This panel closes the left part of an assembly cell's cabinet front and carries a welded-on box, 289.6 × 294.6 mm outside, in which the air valve and filter sit; 30 are needed a year. It fills an opening 402.5 mm wide and 395 mm high between a post on its left and a door on its right, with its face 2 mm behind the frame's; the rails above and below have 10 mm slots for M5 nuts, 22.5 mm behind the frame's face, and the box's middle lies 19 mm above the opening's. The door's lock cam turns in 35.2 mm behind the panel's face and must catch about 8 mm behind its right edge, while hands reach through to the valve daily in a dry hall.

The panel needs a flat face, fixings at two rails and a firm edge for the lock. One folded tray of 1.52 mm steel DC01 gives all three, cut by laser and powder-coated.

All four flanges are 35 mm deep. The right one ends 0.2 mm in front of the lock's cam, so it is the strike and no extra piece is needed. The upper and lower flanges take two M5 screws each, 20.5 mm behind the face, which is the middle of the rails' slots.

The tray is 400.5 × 394.5 mm. It stands on the lower rail and leaves 0.5 mm above for shims.

The opening is 280 × 285 mm, so the box overlaps it by 4.8 mm all round for the weld. Its outer edge is broken by 0.3 mm before coating, because hands pass it. The inner edge is broken by 0.3 mm too, before the box is welded on. The box doesn't cover it: its 1.9 mm walls stand 2.9 mm outside the opening, so a hand that draws back would be cut if that edge were left sharp.

The part in build123d (millimetres):

```python
"""Air panel."""

from dataclasses import dataclass
from build123d import *

CUT = Mode.SUBTRACT
X, Y, Z = Vector(1, 0, 0), Vector(0, 1, 0), Vector(0, 0, 1)
PITCH = {2: 0.4, 2.5: 0.45, 3: 0.5, 4: 0.7, 5: 0.8, 6: 1, 8: 1.25, 12: 1.75}
TAP_DRILL = {2: 1.6, 2.5: 2.05, 3: 2.5, 4: 3.3, 5: 4.2, 6: 5, 8: 6.8, 12: 10.2}
CLEARANCE = {2: 2.4, 2.5: 2.9, 3: 3.4, 4: 4.5, 5: 5.5, 6: 6.6, 8: 9}
EDGE_BREAK = 0.3  # on the cut edges of sheet and plate that a hand meets


@dataclass(frozen=True)
class Drilled:
    """A hole that enters at a point. kind: plain, tapped (d is the thread), reamed, or flat (a counterbore)."""

    at: Vector
    along: Vector
    d: float
    depth: float
    kind: str = "plain"
    sunk: float = 0
    through: bool = True

    @property
    def pilot_depth(self):
        return self.depth + (3 * PITCH[self.d] if self.kind == "tapped" and not self.through else 0)


def grid(xs, ys, z=0):
    return [Vector(x, y, z) for x in xs for y in ys]


def both(value):
    return (-value, value)


def drill(holes):
    """Cuts the holes from the piece that is being built."""
    tools = []
    for hole in holes:
        r = hole.d / 2
        side = [(0, -1), (r, -1)]
        if hole.sunk:
            side = [(0, -8), (hole.sunk / 2 + 2, -8), (hole.sunk / 2 + 2, -2), (r, hole.sunk / 2 - r)]
        side.append((r, hole.depth))
        if hole.pilot_depth > hole.depth:
            r = TAP_DRILL[hole.d] / 2
            side += [(r, hole.depth), (r, hole.pilot_depth)]
        side.append((0, hole.pilot_depth + (0 if hole.through or hole.kind == "flat" else 0.6 * r)))
        half = Face(Wire.make_polygon([(x, 0, z) for x, z in side]))
        tools.append(Plane(hole.at, z_dir=hole.along) * Solid.revolve(half, 360, Axis.Z))
    if tools:
        add(tools, mode=CUT)


CLINCH = {3: (4.2, 6.3, 1.5), 4: (5.4, 7.9, 2)}  # self-clinching nuts: shank, body, height
STUD = 4


def clinch_holes(points, along, thread, depth):
    return [Drilled(p, along, CLINCH[thread][0], depth) for p in points]


def stud_holes(points, depth):
    return [Drilled(p, Z, STUD, depth) for p in points]


WIDTH, DEPTH = 1880, 1380
P = 45  # the profiles' grid
CABINET, HOOD = 575, 1470  # lower and upper posts
HEADER_H, REAR_DOOR_H = 306, 946
EDGE = WIDTH / 2
THIN, THICK = 1.52, 1.9  # 16 and 14 gauge
FLANGE = 35  # depth of the panels
SET_BACK = 2  # of their faces, behind the profiles'
TO_SLOT = P / 2 - SET_BACK
PANEL_GAP = 0.5  # over a panel, and beside a window panel; shims of 0.1 to 1, chosen to suit, fill it at each screw


def fold(start, end, t, high, angle=90, outline=None, rim=0, inside=False):
    """Folds a flange up from the edge of a sheet that lies left of start to end; the inside radius is t. high: its straight part.
    rim: the break on its outer cut edges, and with inside on its inner ones too."""
    start, end = Vector(start), Vector(end)
    run = (end - start).length
    edge = Plane(start, end - start, Z)
    bend = Solid.revolve(Face(Wire.make_polygon([(0, 0, 0), (run, 0, 0), (run, 0, t), (0, 0, t)])), angle, Axis((0, 0, 2 * t), -X))
    flat = Face(Wire.make_polygon([(s, -h, 0) for s, h in outline or [(0, 0), (run, 0), (run, high), (0, high)]]))
    flange = Solid.extrude(flat, Z * t)
    if rim:
        outer, _, inner = flange.edges().group_by(Axis.Z)
        flange = flange.chamfer(rim, None, [e for e in (outer + inner if inside else outer) if e.center().Y < -rim])
    add([edge * bend, edge * flange.rotate(Axis((0, 0, 2 * t), -X), angle)])


def tray(w, h, deep, t, openings=None, holes=(), sides=(0, 1, 2, 3), rim=0):
    """A sheet with flanges folded up: its outer face is z = 0. sides: 0 is at -y, 1 at +x, and so on."""
    inset = [2 * t * (side in sides) for side in range(4)]
    corners = [(inset[3] - w / 2, inset[0] - h / 2), (w / 2 - inset[1], inset[0] - h / 2), (w / 2 - inset[1], h / 2 - inset[2]), (inset[3] - w / 2, h / 2 - inset[2])]
    with BuildPart() as piece:
        with BuildSketch():
            Polygon(*corners, align=None)
            if openings:
                add(openings, mode=CUT)
        extrude(amount=t)
        for side in sides:
            fold(corners[side], corners[(side + 1) % 4], t, deep - 2 * t, rim=rim)
        drill(holes)
    return piece.part


def opening(w, h, corner, x=0, y=0):
    with BuildSketch() as sketch:
        with Locations((x, y)):
            RectangleRounded(w, h, corner)
    return sketch.sketch


BAY = EDGE - 3 * P  # the cabinet's two front bays
LEAF_H, LEAF_W = CABINET - 4 * P, BAY / 2
SIDE_W, SIDE_H = (DEPTH - 3 * P) / 2, CABINET - 2 * P
WINDOW_W = 690
WINDOW_H = 425
WINDOW_R = 25
AIR_RECESS = (280, 285, 90, 22)
FAN_AT = Vector(-225, -137)
FAN_PITCH = 132
PANELS = {  # opening between the profiles, thickness
    "Air panel": (LEAF_W, LEAF_H, THIN),
    "Fixed leaf": (LEAF_W, LEAF_H, THIN),
    "Cabinet back panel": (BAY, LEAF_H, THIN),
    "Cabinet side panel": (SIDE_W, SIDE_H, THIN),
    "Fan panel": (SIDE_W, SIDE_H, THICK),
    "Window panel": (DEPTH - 4 * P, (HOOD - 3 * P) / 2, THICK),
    "Header panel": (EDGE - 1.5 * P, HEADER_H, THIN),
    "Rear header panel": (WIDTH - 2 * P, HOOD - REAR_DOOR_H - 3 * P, THICK),
}


def panel_screws(name):
    """Where the screws bear inside a panel's flanges, and the way each points: top and bottom, and on a window panel the sides too."""
    w, h, t = PANELS[name]
    shares = (0.4,) if name == "Air panel" else (0.16, 0.42) if w > 1500 else (0.29,)
    sides = [(Vector(side * (w / 2 - PANEL_GAP - t), 0, TO_SLOT), X * side) for side in (-1, 1)] if name == "Window panel" else []
    return [(Vector(x, side * ((h - PANEL_GAP) / 2 - t), TO_SLOT), Y * side) for side in (-1, 1) for share in shares for x in both(round(share * w))] + sides


def pane_points(z):
    return [p for p in grid((*both(WINDOW_W / 2 + 10), 0), (*both(WINDOW_H / 2 + 14), 0), z) if p.X or p.Y]


def fan_points(z):
    return [FAN_AT + p for p in grid(both(FAN_PITCH / 2), both(FAN_PITCH / 2), z)]


def make_panel(name):
    w, h, t = PANELS[name]
    cut = {"Air panel": opening(*AIR_RECESS[:2], 2, 0, AIR_RECESS[3] - 3), "Window panel": opening(WINDOW_W, WINDOW_H, WINDOW_R), "Fan panel": opening(120, 120, 8, FAN_AT.X, FAN_AT.Y)}
    holes = {"Window panel": stud_holes(pane_points(0), t), "Fan panel": clinch_holes(fan_points(0), Z, 4, t)}.get(name, [])
    side_gap = PANEL_GAP if name == "Window panel" else 1
    return tray(w - 2 * side_gap, h - PANEL_GAP, FLANGE, t, cut.get(name), [Drilled(p, way, CLEARANCE[5], t + 1) for p, way in panel_screws(name)] + holes)


def openings_of(sheet):
    """The rims of a sheet's openings, on its outer and its inner face; round holes aren't among them."""
    return [wire for face in sheet.faces().filter_by(Plane.XY) for wire in face.inner_wires() if len(wire.edges()) > 1]


name = "Air panel"
panel = make_panel(name)

with BuildPart() as piece:
    add(panel)
    chamfer([e for rim in openings_of(piece) for e in rim.edges()], EDGE_BREAK)  # the inner one too: the box's walls stand clear of it

result = piece.part
```
